- Crimped end fitting that ties the braid of a small air muscle to its plug and hands the pull to a plastic block.
- Datum: the block's face, with a 12.3 mm bore that opens to 12.9 at its edge. The muscle lies inside the bore.
- Plug: 8.7 mm across, with a groove 7 mm across and 5 mm wide, centred 4 mm inside the face. Its thread-bound rubber seal ends 11.5 mm inside and must be covered.
- The braid, 0.5 mm thick, lies over the plug and comes out through the fitting as a loose tuft.
- An M3 lock screw in the block points at the groove's centre.
- Pull: 211 N at most.
- Volume: 180 a year.

The braid has to be gripped metal on metal, so the fitting is a thin sleeve closed onto it. It starts with a 10.4 mm bore, 12 mm outside and 11.5 mm long, and slides over braid and plug. Crimping closes it to 9.7 mm, the plug plus two braid walls. A rolled bead, 8 mm inside, then pushes the braid into the groove. It is narrower than the plug's lands, so the braid cannot pull past. Outside, the bead leaves a groove for the lock screw.

A head 5.8 mm long stops at the block's face. Its round step of 13.6 mm bears on about 14.6 mm², so 211 N gives 14 MPa on the plastic. The rest is hexagonal, 14 across flats.

Turning from hexagon bar gives those flats for nothing. The bar is 6061-T4, annealed after turning, because a hard temper would crack at the bead.

The part in build123d (millimetres):

```python
"""Collar."""

import math
from build123d import *

LEAD = 0.5
BRAID_WALL = 0.5
PLUG_D = 8.7
GROOVE_D = 7
GROOVE_AT = 7.5
OPEN_D, CRIMP_D, BEAD_D, CRIMP_L = 10.4, PLUG_D + 2 * BRAID_WALL, GROOVE_D + 2 * BRAID_WALL, 11.5
BEAD_INSIDE, BEAD_OUTSIDE = (3.4, 4.4), (2.4, 3.8)                        # its width at crest and foot
COLLAR_AF, COLLAR_HEX, COLLAR_STEP_D, COLLAR_STEP, COLLAR_D = 14, 4.5, 13.6, 1.3, 12
COLLAR_HEAD, COLLAR_LEAD = COLLAR_STEP + COLLAR_HEX, 0.3
COLLAR_BEVEL = COLLAR_STEP_D, 16.4, 0.7                                   # from and to which diameter, and how deep
COLLAR_L = CRIMP_L + COLLAR_HEAD


def turned(profile, angle=360):
    """A piece about Z from its half section (radius, z)."""
    with BuildPart() as piece:
        with BuildSketch(Plane.XZ):
            Polygon(*profile, align=None)
        revolve(axis=Axis.Z, revolution_arc=angle)
    return piece.part


def bead(widths, diameter, crest):
    """The bead of a crimp: (radius, distance from the mouth)."""
    return [(diameter / 2, GROOVE_AT - widths[1] / 2), (crest / 2, GROOVE_AT - widths[0] / 2), (crest / 2, GROOVE_AT + widths[0] / 2), (diameter / 2, GROOVE_AT + widths[1] / 2)]


def shrunk(outside, bore):
    """The outside of a sleeve once its bore is closed to that diameter."""
    return round(math.sqrt(outside**2 - OPEN_D**2 + bore**2), 1)


def crimp(outside, crimped):
    """The half section of a crimp's sleeve: along its bore to the mouth at Z = 0, and back along its outside."""
    bore, sleeve = (CRIMP_D, shrunk(outside, CRIMP_D)) if crimped else (OPEN_D, outside)
    r, R, end = bore / 2, sleeve / 2, CRIMP_L - LEAD
    inside, beside = (bead(BEAD_INSIDE, bore, BEAD_D), bead(BEAD_OUTSIDE, sleeve, shrunk(outside, BEAD_D))) if crimped else ([], [])
    return [(r, end), *reversed(inside), (r, COLLAR_LEAD), (r + COLLAR_LEAD, 0), (R - COLLAR_LEAD, 0), (R, COLLAR_LEAD), *beside, (R, end)]


crimped = True

r, (inner, outer, depth) = OPEN_D / 2, COLLAR_BEVEL
with BuildPart() as collar:
    add(turned([*[(radius, z - CRIMP_L) for radius, z in crimp(COLLAR_D, crimped)], (COLLAR_D / 2, 0), (inner / 2, 0), (inner / 2, COLLAR_STEP),
                (outer / 2, COLLAR_STEP + depth), (outer / 2, COLLAR_HEAD - depth), (inner / 2, COLLAR_HEAD), (r, COLLAR_HEAD), (r, 0)]))
    with BuildSketch():
        RegularPolygon(COLLAR_AF / 2, 6, major_radius=False)
    extrude(amount=COLLAR_L, both=True, mode=Mode.INTERSECT)

result = collar.part
```
